- The catch of a robot joint's brake. It sits on the motor's hub, and a pin rises into its path when power fails.
- Datum: the hub's axis. The hub is 32.84 mm across.
- Two friction linings, 33 mm inside and 44 mm outside, grip the wheel from both sides, and let it slip at up to 7.3 N m.
- The pin stands 55.5 mm from the axis: a 6 mm shank under a head 11 mm across and 2.5 mm thick. Lowered, the head's top is 1 mm below the wheel's seat; it rises 3 mm.
- The hub must be caught within 100° of turn, either way.
- In a fault the hub may turn at 2,000 rpm.
- Dry, inside a closed housing. 8,000 a year.

Three arms would let the hub turn 120°, so the wheel has four and catches within 90°. More arms would shorten the time that the pin has to rise between two of them, which is 7.5 ms at most at 2,000 rpm.

The tips reach a radius of 52.3 mm. They overlap the pin's head by 2.3 mm and pass at least 0.5 mm above its shank. The wheel is 1.5 mm thick: with the pin up, the 2.5 mm head covers its whole edge.

At 7.3 N m a tip takes about 7.3 / 0.051 = 143 N. For that alone a neck 3.6 mm wide would do, at 143 × 3.2 / (1.5 × 3.6² / 6) = 141 MPa. But in a catch at 2,000 rpm the tooth must also stop the wheel itself, which weighs 42 g and then carries 0.96 J. If tooth, pin and bore together give 0.3 mm, the blow peaks at about 2 × 0.96 / 0.0003 = 6,400 N, which would put 6,300 MPa on that neck. So the neck is 10 mm wide and takes 6,400 × 3.2 / (1.5 × 10² / 6) = 820 MPa. The arm takes most 10.4 mm in from the tip, where it is 17.3 mm wide: 6,400 × 10.4 / (1.5 × 17.3² / 6) = 890 MPa. The C45 is therefore hardened and tempered to a yield of at least 1,100 MPa. The broader tooth costs the pin 0.5 ms of its time to rise. Broad shoulders behind each tooth lead the force into the disc. Between the arms the edge stays outside 27 mm, well clear of the linings.

The pin takes the same blow, 5.75 mm above the mouth of its bore. It bends most 3 mm inside the bore, with 1.24 times the moment at the mouth. A 6 mm shank would see 1.24 × 6,400 × 5.75 / (π × 6³ / 32) = 2,150 MPa. The pin's designer is asked for an 8 mm shank, which sees 910 MPa, in steel that yields at 1,100 MPa or more. Pin and plunger then weigh 12 g in place of 8.5 g, and between two of the broader teeth the head has 6.0 ms free in place of 6.5 ms, so the spring must be 12 / 8.5 × (6.5 / 6.0)² = 1.7 times as strong.

The bore in the cast housing does not bear this blow yet. With 15.5 mm of an 8 mm shank in it, its mouth sees 6,400 / (8 × 15.5) × (4 + 6 × 5.75 / 15.5) = 320 MPa, and the cast aluminium yields at about 200 MPa. Only 1.5 mm of wall is left toward the stator, too little for a steel bush. The lead engineer must choose: a longer pin in a deeper bore, which is heavier and rises later, or a pin further out, with room for a bush and a larger wheel.

A flat outline suits stamping. The C45 is hardened right through afterwards, so the tips burr less where they strike the pin, and tempered clamped between plates, so the wheel stays flat for the linings.

CAD program (FreeCAD, mm):

```python
"""Large star wheel."""

import math

import FreeCAD as App
import Part
from FreeCAD import Vector

STAR_T = 1.5
PIN_D = 6
PIN_HEAD_D = 11

shaft_r = 12.5
star_root = 26
stator_r = 50
pin_r = stator_r + PIN_HEAD_D / 2
star_r, star_bore = pin_r - PIN_D / 2 - 0.3, shaft_r + 4


def polar(r, angle):
    return r * math.cos(math.radians(angle)), r * math.sin(math.radians(angle))


def turned(points, angle):
    c, s = polar(1, angle)
    return [(p[0] * c - p[1] * s, p[0] * s + p[1] * c, *p[2:]) for p in points]


def corners(points):
    """Corners (x, y, radius) of a closed outline, each as (start, middle, end)."""
    out = []
    for before, here, after in zip(points[-1:] + points[:-1], points, points[1:] + points[:1]):
        p, r = Vector(here[0], here[1], 0), here[2]
        a = (Vector(before[0], before[1], 0) - p).normalize()
        b = (Vector(after[0], after[1], 0) - p).normalize()
        half, way = a.getAngle(b) / 2, (a + b).normalize()
        centre = p + way * (r / math.sin(half))
        out.append((p + a * (r / math.tan(half)), centre - way * r, p + b * (r / math.tan(half))))
    return out


def outline(points):
    ends, edges = corners(points), []
    for (start, middle, end), following in zip(ends, ends[1:] + ends[:1]):
        edges.append(Part.Arc(start, middle, end).toShape())
        edges.append(Part.LineSegment(end, following[0]).toShape())
    return Part.Face(Part.Wire(edges))


def star_outline():
    """Each tooth is 10 mm wide at its neck, to stop the wheel's own mass at full speed."""
    tip = star_r
    arm = [(tip - 4, -6, 1), (tip - 3.2, -5, 0.8), (tip, -4, 0.8), (tip, 4, 0.8), (tip - 3.2, 5, 0.8), (tip - 4, 6, 1), (*polar(star_root, 45), tip / 2.5)]
    return [p for a in range(0, 360, 90) for p in turned(arm, a)]


star = outline(star_outline()).extrude(Vector(0, 0, STAR_T))  # C45, hardened and tempered to a yield of at least 1,100 MPa
star = star.cut(Part.makeCylinder(star_bore, STAR_T + 2, Vector(0, 0, -1)))

result = star
Part.show(result)
```
